Two fingers a robot, 120 a year, carry the jaw plates of a parallel gripper that presses with 250 N when shut, rising to 1240 N when wide open with its links swung out 48°, and may hold 15 kg, which puts 74 N sideways on each. Take the origin on the plane where the pads meet, straight under the inner pivot, with x towards the tip. Pivots for 4.99 mm pins lie at (0, 40) and (−8, 60) mm; a pair of links straddles the finger at each, 14.4 mm apart. The jaw plate's back lies at y = 6 mm, from x = −13 to 72 mm, with M3 screws at x = 22 and 40 mm. Loads act at x = 29.5 mm. Mud and water are usual, and the same part must serve both sides.

The finger joins two pivots to a flat plate and must not twist. I mill it from 7075 plate, 14 mm thick, which leaves 0.2 mm to the links on each side. It is symmetrical about its middle plane, so turned over it becomes the other finger.

With the jaws shut, gripping at x = 29.5 mm gives 250 × 29.5 = 7.4 N m about the inner pin. The outer links resist it over 20 mm with 369 N. Together with the grip, the inner pin carries about 446 N, only 6 MPa on a hole 14 mm long. Wide open, 1240 N gives 36.6 N m. The outer links then push 19.3 mm from the inner pin with 1900 N, and the inner pin carries about 2950 N. That is 42 MPa, still far below what 7075 bears. The pivots are bored 5.03 mm for a close running fit.

From the broad heel round the pivots the back slopes down to 4 mm at the tip, so the jaws reach into narrow places. The flat under it runs from x = 12 to 60 mm and takes both M3 threads, which are blind. A shallow groove, 52 × 8 mm, runs along the sloping back.

CAD program (CadQuery, mm):

```python
"""Finger. The origin lies 200 mm behind the brief's, so the inner pivot is at x = 200."""

import cadquery as cq

PALM_T = 14
LINK_LEN = 134
OUTER_PIVOT = (58, 60)
INNER_PIVOT = (66, 40)
PIN_RUNNING = 5.03
PAD_T = 2
JAW_T = 4
Z = cq.Vector(0, 0, 1)

# M3 jaw screws, 10 long, tapped blind with their tap drill
SCREW_D = 3
SCREW_LEN = 10
PITCH = 0.5
JAW_SCREWS = [(222, 0, 0), (240, 0, 0)]

FINGER_HEEL, FINGER_TIP = cq.Vector(197, 70, 0), cq.Vector(260, PAD_T + JAW_T + 4, 0)
along = FINGER_TIP - FINGER_HEEL
ON_FINGER = cq.Plane(origin=FINGER_HEEL * 0.42 + FINGER_TIP * 0.58, xDir=along, normal=Z.cross(along))

back = PAD_T + JAW_T

# Finger blank, with its rounded corners (x, y, radius)
body = (
    cq.Workplane("XY")
    .polyline([(181, 66), (FINGER_HEEL.x, FINGER_HEEL.y), (FINGER_TIP.x, FINGER_TIP.y), (FINGER_TIP.x, back), (212, back), (192, 34)])
    .close()
    .extrude(PALM_T / 2, both=True)
)
for x, y, r in [(181, 66, 6), (FINGER_HEEL.x, FINGER_HEEL.y, 7), (FINGER_TIP.x, FINGER_TIP.y, 2), (192, 34, 8)]:
    body = body.edges("|Z").edges(cq.selectors.NearestToPointSelector((x, y, 0))).fillet(r)

# Pivot bores
pins = (
    cq.Workplane("XY")
    .pushPoints([(x + LINK_LEN, y) for x, y in (OUTER_PIVOT, INNER_PIVOT)])
    .circle(PIN_RUNNING / 2)
    .extrude(PALM_T, both=True)
)

# Shallow pocket in the sloping outer face
pocket = (
    cq.Workplane(ON_FINGER)
    .placeSketch(cq.Sketch().rect(52, 8).vertices().fillet(3.2))
    .extrude(-2)
)

# Tapped holes for the jaw screws
full = PAD_T + SCREW_LEN + 1.5 * PITCH
drill = SCREW_D - PITCH
tapped = (
    cq.Workplane("XY")
    .polyline([
        (0, back),
        (SCREW_D / 2, back),
        (SCREW_D / 2, full),
        (drill / 2, full),
        (drill / 2, full + 2 * PITCH),
        (0, full + 2 * PITCH + 0.3 * drill),
    ])
    .close()
    .revolve(360, (0, 0, 0), (0, 1, 0))
)

result = body.cut(pins).cut(pocket)
for at in JAW_SCREWS:
    result = result.cut(tapped.translate(at))
```
